- Job: a swinging arm that turns a belt-driven hub's torque into push and pull on a rod, which moves a basketball backboard.
- Datum: the pivot axis and the hub's end face; the arm's line runs outward from the axis.
- Hub: 51 mm diameter, its end edge chamfered 1.5 mm. A 29 mm neck stands 3.5 mm above the end face. Three M3 threads in the face, at radius 20, at -70, 0 and 70 degrees from the arm's line.
- Hub side: a flat 25 mm from the axis, its normal 83.5 degrees from the arm's line, with an M3 thread 9 mm below the end face.
- Rod: an M5 ball stud 137 mm from the axis, parallel to it, on the outer side.
- A belt wraps the hub from 15 to 30 mm below the end face, its back 23.8 mm from the axis. It runs to a small pulley 56.4 mm away, on the side away from the flat and never less than 40 degrees from the arm's line. A fixed plate lies 33 mm below the end face.
- Load: 100 N at the ball, square to the arm; 6.3 N m from the hub.
- Indoors. Two a year.

The arm must be stiff against a side push at its tip, yet light enough to swing fast. I fold it from 1.5 mm DC01 sheet as a tapered channel 21 mm wide, laser cut and bent; two pieces don't justify tooling.

The outer cheek lies on the hub's face and carries the ball stud. It narrows from about 54 mm at the root to 20 at the tip, as the bending moment falls. At 40 mm from the pivot the cheek alone is 44 mm deep, so 100 N gives about 20 MPa.

A slot 29.4 mm wide, open at the root, lets the arm slide sideways onto the hub's neck. Three screws hold the cheek and one holds the web against the flat, so the torque doesn't rest on one face. The bend between them has an inside radius of 1.5 mm, but at the flat the hub's chamfer is only 1 mm, so the two foul by 0.08 mm. I ask the hub's designer to chamfer the edge 1.5 mm across the flat too, 0.5 mm more than now; the arm is drawn for that edge, which clears the bend. A hub that comes without it must be filed to that size before the arm goes on, or cheek and web won't both seat.

The inner cheek is only an 18 mm lip, which leaves room for the punch at the second bend. It starts 28 mm out, beyond the hub and its belt.

The part in CadQuery (millimetres):

```python
"""Arm. A tapered channel, open toward -y. The outer cheek lies on the hub; the inner lip begins beyond the belt.

z is the pivot axis and x the arm's line. z = 0 is the middle of the arm's width, 9 mm below the hub's end face.
"""

import math
import cadquery as cq

SHEET = 1.5  # the whole arm is of SHEET
BEND = 2 * SHEET  # all sheet is bent to an inside radius of one thickness
CLEAR = {3: 3.4, 4: 4.5, 5: 5.5, 8: 8.2}  # clearance holes, by thread size
ARM_LENGTH, ARM_ROOT, ARM_TIP, ARM_WIDTH = 137, -5, 147, 21
ARM_WEB, ARM_TAPER = 26.5, 6.5  # the web's distance from the pivot, and its slope
ARM_LIP, ARM_LIP_START = 18, 28  # the inner cheek is a lip that a gooseneck punch clears
HUB_NECK = 29
HUB_PLAY = 0.2
HUB_SCREW_R, HUB_SCREW_ANGLES = 20, (-70, 0, 70)


def sin(a):
    return math.sin(math.radians(a))


def cos(a):
    return math.cos(math.radians(a))


def tan(a):
    return math.tan(math.radians(a))


def polar(r, a):
    return r * cos(a), r * sin(a)


edge = ARM_WEB - BEND
root, tip = ((x - edge * sin(ARM_TAPER)) / cos(ARM_TAPER) for x in (ARM_ROOT, ARM_TIP))
flat = ARM_WIDTH / 2 - BEND


def across(x, distance):
    return distance / cos(ARM_TAPER) - x * tan(ARM_TAPER)


outer = BEND * cos(45)  # the middles of the bend's arcs, from its centre
inner = (BEND - SHEET) * cos(45)

# The lip and its bend, drawn along x and turned to the slope with the web
lip = (
    cq.Workplane("YZ", origin=(ARM_LIP_START, 0, 0))
    .moveTo(ARM_WEB, -flat)
    .threePointArc((edge + outer, -flat - outer), (edge, -ARM_WIDTH / 2))
    .lineTo(ARM_WEB - ARM_LIP, -ARM_WIDTH / 2)
    .lineTo(ARM_WEB - ARM_LIP, -ARM_WIDTH / 2 + SHEET)
    .lineTo(edge, -ARM_WIDTH / 2 + SHEET)
    .threePointArc((edge + inner, -flat - inner), (ARM_WEB - SHEET, -flat))
    .close()
    .extrude(tip - ARM_LIP_START)
)

# The web, with the bend to the outer cheek
web = (
    cq.Workplane("YZ", origin=(root, 0, 0))
    .moveTo(ARM_WEB - SHEET, -flat)
    .lineTo(ARM_WEB, -flat)
    .lineTo(ARM_WEB, flat)
    .threePointArc((edge + outer, flat + outer), (edge, ARM_WIDTH / 2))
    .lineTo(edge, ARM_WIDTH / 2 - SHEET)
    .threePointArc((edge + inner, flat + inner), (ARM_WEB - SHEET, flat))
    .close()
    .extrude(tip - root)
    .union(lip)
    .copyWorkplane(cq.Workplane("XZ", origin=(0, ARM_WEB, 0)))
    .circle(CLEAR[3] / 2)
    .cutBlind(SHEET)
    .rotate((0, 0, 0), (0, 0, 1), -ARM_TAPER)
)

# The outer cheek, cut out around the hub's neck
cheek = (
    cq.Workplane("XY", origin=(0, 0, ARM_WIDTH / 2 - SHEET))
    .polyline(
        [(x, across(x, edge)) for x in (ARM_ROOT, ARM_TIP)]
        + [(x, -across(x, ARM_WEB)) for x in (ARM_TIP, ARM_ROOT)]
    )
    .close()
    .extrude(SHEET)
    .pushPoints([(-HUB_NECK / 2, 0)])
    .slot2D(2 * HUB_NECK + 2 * HUB_PLAY, HUB_NECK + 2 * HUB_PLAY)
    .cutBlind(SHEET)
    .pushPoints([polar(HUB_SCREW_R, a) for a in HUB_SCREW_ANGLES])
    .circle(CLEAR[3] / 2)
    .cutBlind(SHEET)
    .pushPoints([(ARM_LENGTH, 0)])
    .circle(CLEAR[5] / 2)
    .cutBlind(SHEET)
)

result = web.union(cheek)
```
